This housing joins a robot's arm to its first wrist reducer and holds the oil-bathed input gears of two wrist axes. Measured forward from the arm's face, the arm offers a 184 mm pilot 6 mm deep and 14 M10 threads on a 214 mm circle, all within 45° of level; the reducer's 234 mm flange, with a 152 mm spigot 4 mm long, sits at 95 mm and shares those screws, plus four more at 60° from level. On the same circle, 72° above level on the left, a 6 mm pin stands 8 mm out of each end face of the housing, one into the arm and one into the reducer, and sets their angle. A motor with a 110 mm pilot and four M8 screws on a 130 mm circle hangs on the back, its 35 mm coupling passing through the middle, while two pinion shafts, 87 mm above and below, each run in 20 x 42 x 12 bearings that start at 11 and 41 mm and drive 144 mm wheels between 55 and 90 mm. Behind each rear bearing, from 1 to 8 mm, a 20 x 42 x 7 shaft seal in the same bore keeps the oil out of the arm. The joint bends with up to 5.3 kN m, and 400 are needed a year.

The housing sits far out on the arm, so it is A356, sand-cast round one core, then turned and bored from both sides.

Both bearings of each pinion shaft sit in one wall, 53 mm thick plus the 5 mm spigot, on either side of an 18 mm shoulder with a 37 mm bore. Solid, that wall would be heavy. A cored ring pocket leaves a floor of 23 to 27 mm, a 68 mm hub and 62 mm bosses, which keep 10 mm of metal between bearing and pocket.

Ahead of it, a 152 mm bore clears the wheels by 4 mm and takes the reducer's spigot. Above and below, the bearing seats come within 9 mm of the outside, so the long screws pass through at the sides only. Bending adds about 11 kN to the most loaded one, which an M10 carries.

The rear spigot has 0.02 mm of play, because it sets the wrist's alignment. A screw plug on top fills the gear room, and one below drains it.

CAD program (CadQuery, mm):

```python
"""Wrist gear housing."""

import math
import cadquery as cq

LEAD = 0.8  # lead-in chamfer of seats and spigots
PILOT_PLAY = 0.02
PLUG_D, PLUG_SPOT = 16, 24  # DIN 908 oil plug


def polar(r, angle):
    return r * math.cos(math.radians(angle)), r * math.sin(math.radians(angle))


def circle_of(d, count, start=0):
    return [polar(d / 2, start + 360 * k / count) for k in range(count)]


def stepped_holes(z, at, *bores):
    """Holes that start at height z, each bore a (diameter, depth); a negative depth goes down."""
    holes = cq.Workplane("XY", origin=(0, 0, z))
    for d, depth in bores:
        holes = holes.pushPoints(at).circle(d / 2).extrude(depth)
    return holes


SMALL_PILOT = 110
SMALL_BOLTS = circle_of(130, 4, 45)
PILOT_DEPTH = 4
ARM_D = 234
SHAFT_OFFSET = 87  # the pinion shafts above and below the middle
SHAFT_LINES = [(0, -SHAFT_OFFSET), (0, SHAFT_OFFSET)]
WRIST_PILOT_D, WRIST_BOLT_R = 184, 107
WRIST_BOLTS = [polar(WRIST_BOLT_R, side + a) for side in (0, 180) for a in range(-45, 46, 15)]
A4_DOWEL = polar(WRIST_BOLT_R, 72)
BEARING_6004 = (20, 42, 12)
TIGHT = 0.012
HOUSING_L = 95
HOUSING_WALL = 53
HOUSING_BORE = 152
HOUSING_SPIGOT = 5
PINION_BEARINGS = (11, 41)
PINION_SHOULDER = PINION_BEARINGS[0] + BEARING_6004[2]
COUPLING_D = 35
A4_CASE_BOLTS = [polar(WRIST_BOLT_R, a) for a in (60, 120, 240, 300)]
HOUSING_POCKET = 68, 142, 62, 22  # hub, outer diameter, bosses, floor


def gear_housing():
    """The turned piece, with lead-ins at both ends."""
    spigot_r = (WRIST_PILOT_D - PILOT_PLAY) / 2
    profile = [
        (spigot_r - LEAD, -HOUSING_SPIGOT),
        (spigot_r, -HOUSING_SPIGOT + LEAD),
        (spigot_r, 0),
        (ARM_D / 2, 0),
        (ARM_D / 2, HOUSING_L - LEAD),
        (ARM_D / 2 - LEAD, HOUSING_L),
        (HOUSING_BORE / 2 + LEAD, HOUSING_L),
        (HOUSING_BORE / 2, HOUSING_L - LEAD),
        (HOUSING_BORE / 2, HOUSING_WALL),
        (44 / 2, HOUSING_WALL),
        (44 / 2, PILOT_DEPTH - HOUSING_SPIGOT),
        (SMALL_PILOT / 2, PILOT_DEPTH - HOUSING_SPIGOT),
        (SMALL_PILOT / 2, -HOUSING_SPIGOT + LEAD),
        (SMALL_PILOT / 2 + LEAD, -HOUSING_SPIGOT),
    ]
    return cq.Workplane("XZ").polyline(profile).close().revolve(360, (0, 0), (0, 1))


def housing_pocket():
    """The cored ring behind the gears, which leaves a hub and a boss for each pinion shaft"""
    hub_d, outer_d, boss_d, floor = HOUSING_POCKET
    height = HOUSING_L - floor
    ring = (
        cq.Sketch()
        .circle(outer_d / 2)
        .push(SHAFT_LINES).circle(boss_d / 2, mode="s")
        .reset()
        .vertices(">Y or <Y").fillet(8)
        .reset()
    )
    base = cq.Workplane("XY", origin=(0, 0, floor))
    return (
        base.placeSketch(ring).extrude(height)
        .cut(base.circle(hub_d / 2).extrude(height))
        .faces("<Z").edges().fillet(5)
    )


def bearing_seat(y, floor, mouth):
    """A bearing seat on a pinion shaft, with a lead-in at its mouth."""
    r = (BEARING_6004[1] - TIGHT) / 2
    lead = math.copysign(LEAD, mouth - floor)
    return (
        cq.Workplane("XZ", origin=(0, y, 0))
        .polyline([(0, floor), (r, floor), (r, mouth - lead), (r + LEAD, mouth), (0, mouth)])
        .close()
        .revolve(360, (0, 0), (0, 1))
    )


def oil_port(side, z):
    """A plug hole with a spot face, on the +Y (1) or -Y (-1) side."""
    return (
        cq.Workplane("XZ", origin=(0, side * (ARM_D / 2 - 1), z))
        .circle(PLUG_D / 2).extrude(side * 11)
        .moveTo(0, 0).circle(PLUG_SPOT / 2).extrude(-side * 2)
    )


housing = gear_housing().cut(housing_pocket())

# pinion shafts and their bearing seats
housing = housing.cut(stepped_holes(-HOUSING_SPIGOT, SHAFT_LINES, (COUPLING_D + 2, HOUSING_L + HOUSING_SPIGOT)))
for _, y in SHAFT_LINES:
    housing = housing.cut(bearing_seat(y, PINION_BEARINGS[1], HOUSING_L))
    housing = housing.cut(bearing_seat(y, PINION_SHOULDER, -HOUSING_SPIGOT))

# screws: M10 for the A4 case, clearance for the wrist, M8 for the A6 motor
housing = (
    housing
    .cut(stepped_holes(HOUSING_L, A4_CASE_BOLTS, (10, -22), (8.5, -25)))
    .cut(stepped_holes(HOUSING_L, WRIST_BOLTS, (11, -HOUSING_L)))
    .cut(stepped_holes(-HOUSING_SPIGOT, SMALL_BOLTS, (8, 16), (6.8, 18.5)))
)

# dowels
housing = (
    housing
    .cut(stepped_holes(0, [A4_DOWEL], (6, 8), (5.8, 9)))
    .cut(stepped_holes(HOUSING_L, [A4_DOWEL], (6, -8), (5.8, -9)))
)

# to fill and to drain
housing = housing.cut(oil_port(1, 64)).cut(oil_port(-1, 82))

result = housing
```
